- Fixing point behind a robot's front cover, which must come off for service without a screw showing outside.
- Quantity: 800 a year, two on each side of the cover.
- Cover: 3 mm ABS sheet. Its inner face slants 7° to the robot's length, inward toward the front, and lies 18.2 outboard of the screw, at the bracket's face.
- Bracket: a flat steel plate across the robot; an M4 screw comes through it from behind, pointing forward.
- A frame post stands 21 inboard of the screw.
- The thread must survive repeated removal.
- Load: the cover's weight and knocks by hand, no payload.
- Indoors.

A screw from behind needs a thread on the cover, and 3 mm sheet cannot hold one. A small ABS block, cemented to the cover, does.

One outer side is bevelled at 7° to lie flat on the cover's slanted face. That gives a bond of about 16 × 24 mm. The rear face stays square to the screw and rests on the bracket. Because the section is constant, the blocks are sawn from one bevelled strip, and a block turned over serves the other side.

A hole 12 mm deep takes a threaded insert for M4, which outlasts a thread cut in plastic. It is 5.6 mm wide, as the common M4 insert, melted in, needs; a 5 mm hole would be 0.6 mm too tight. With 16 mm of thickness, about 2.3 mm remains beyond the drill's point. Inboard the block ends 12 mm from the screw, 9 mm short of the post.

CAD program (CadQuery, mm):

```python
"""Pillar block. Bonded inside the cover by its slanted face; the insert opens to +y, the rear"""

import math
import cadquery as cq

INSERT_HOLE = {3: 4, 4: 5.6}  # for inserts that are melted in
INSERT_DEPTH = 12
SIDE = 302
FLANK = 7
PILLAR_Y = -205
WALL = 3
BLOCK = (24, 26, 16)
PROFILE = 30
POST_Y = (-275, 292)
PILLAR_SCREW_X = 274


def tan(a):
    return math.tan(math.radians(a))


def cos(a):
    return math.cos(math.radians(a))


def drilled(d, depth):
    """Blind hole that ends in the drill's point."""
    point = d / 2 / tan(59)
    return (
        cq.Workplane("XY")
        .polyline([(0, 0), (d / 2, 0), (d / 2, -depth), (0, -depth - point)])
        .close()
        .revolve(360, (0, 0, 0), (0, 1, 0))
    )


def flank_x(y, inset=0):
    return SIDE + (y - PILLAR_Y) * tan(FLANK) - inset / cos(FLANK)


PILLAR_BLOCK_Y = POST_Y[0] + PROFILE / 2
PILLAR_SECTION = [(-12, 0), (-12, -BLOCK[2])] + [(flank_x(PILLAR_BLOCK_Y + y, WALL) - PILLAR_SCREW_X, y) for y in (-BLOCK[2], 0)]

result = (
    cq.Workplane("XY")
    .polyline(PILLAR_SECTION)
    .close()
    .extrude(BLOCK[0] / 2, both=True)
    .cut(drilled(INSERT_HOLE[4], INSERT_DEPTH))
)
```
